Where a tow pin comes up through a tractor's deck, we need a ring that closes the hole, holds in a sprung collar and backs it up against side load. 300 a year.

Datum: pin axis, deck top (z = 0). The deck is 6 mm thick with a 52.4 mm hole and four 6.6 mm holes on a 70 mm circle. Below it, the pin's housing hangs from your part's four screws alone. It has M6 threads in line with the deck's holes and a 52 mm seat from z = -6 down to -11.5, which must centre your part.

The collar is 47.8 mm in diameter, with a 44.6 mm boss 3 mm high on top. The sinking pin pushes it 24 mm down, out of your part and into a 48 mm well in the housing. Its spring lifts it back in, and it must stop with the boss's top at z = 5. The pin's 44 mm head passes through and sinks level with it. A jerk on the pin presses the collar sideways with 4.2 kN. Racks pass overhead, so nothing, screw heads included, may stand higher than z = 10. Boots, grit and wet mops get at it.

The side load decides the shape. A skirt of 51.9 mm reaches down through the deck to z = -11 and sits 5 mm deep in the housing's seat. The collar's push goes into that seat, at 4,200 N / (51.9 × 5 mm) = 16 MPa on average. The screws hold the rim down against tilting, and carry the housing, clamped up against the deck.

Inside, the skirt is bored 48 mm for the collar, with a 0.5 mm chamfer at its foot that leads the collar back in. At the top a lip 3 mm thick closes in to 45 mm. It catches the collar's shoulder so that its boss ends level at z = 5, and lets the 44 mm head through.

The rim is 92 mm across and 5 mm thick, with a 2 mm chamfer that gives boots and racks no sharp edge. Button heads on M6 screws reach z = 8.3.

The skirt's wall is only 2 mm, so I use C45 steel. Skirt, rim and bore are turned from bar in one chucking, which keeps them concentric. The ring is then drilled, zinc plated 12 µm thick and passivated. Blackening wouldn't keep rust off under wet mops, and rust in the bore can jam the collar. Plated, the skirt measures 51.92 mm and still enters its 52 mm seat, and the bore, at 47.98 mm, still clears the collar. The model below has the sizes before plating.

CAD program (CadQuery, mm):

```python
"""Deck flange."""

import cadquery as cq

HEIGHT = 290
PIN_HEAD = (44, 24)
FLANGE_D, FLANGE_T, FLANGE_PCD = 92, 5, 70
WELL_D = 48
SKIRT_D = 52
SKIRT_Z = 279
LIP = 3
CLEAR = {3: 3.4, 4: 4.5, 5: 5.5, 6: 6.6, 8: 9, 10: 11}

# Sizes before zinc plating, which adds 0.012 mm to every face
MOUTH_D, SKIRT_L = PIN_HEAD[0] + 1, HEIGHT - SKIRT_Z
FLANGE_OUTSIDE = [
    (SKIRT_D / 2 - 0.55, -SKIRT_L),
    (SKIRT_D / 2 - 0.05, 0.5 - SKIRT_L),
    (SKIRT_D / 2 - 0.05, 0),
    (FLANGE_D / 2, 0),
    (FLANGE_D / 2, FLANGE_T - 2),
    (FLANGE_D / 2 - 2, FLANGE_T),
]
FLANGE_INSIDE = [
    (MOUTH_D / 2 + 1, FLANGE_T),
    (MOUTH_D / 2, FLANGE_T - 1),
    (MOUTH_D / 2, FLANGE_T - LIP),
    (WELL_D / 2, FLANGE_T - LIP),
    (WELL_D / 2, 0.5 - SKIRT_L),
    (WELL_D / 2 + 0.5, -SKIRT_L),
]

flange = (
    cq.Workplane("XZ")
    .polyline(FLANGE_OUTSIDE + FLANGE_INSIDE)
    .close()
    .revolve(360, (0, 0), (0, 1))
    .faces(">Z")
    .workplane(origin=(0, 0, FLANGE_T))
    .polarArray(FLANGE_PCD / 2, 45, 360, 4)
    .hole(CLEAR[6])
)

result = flange
```
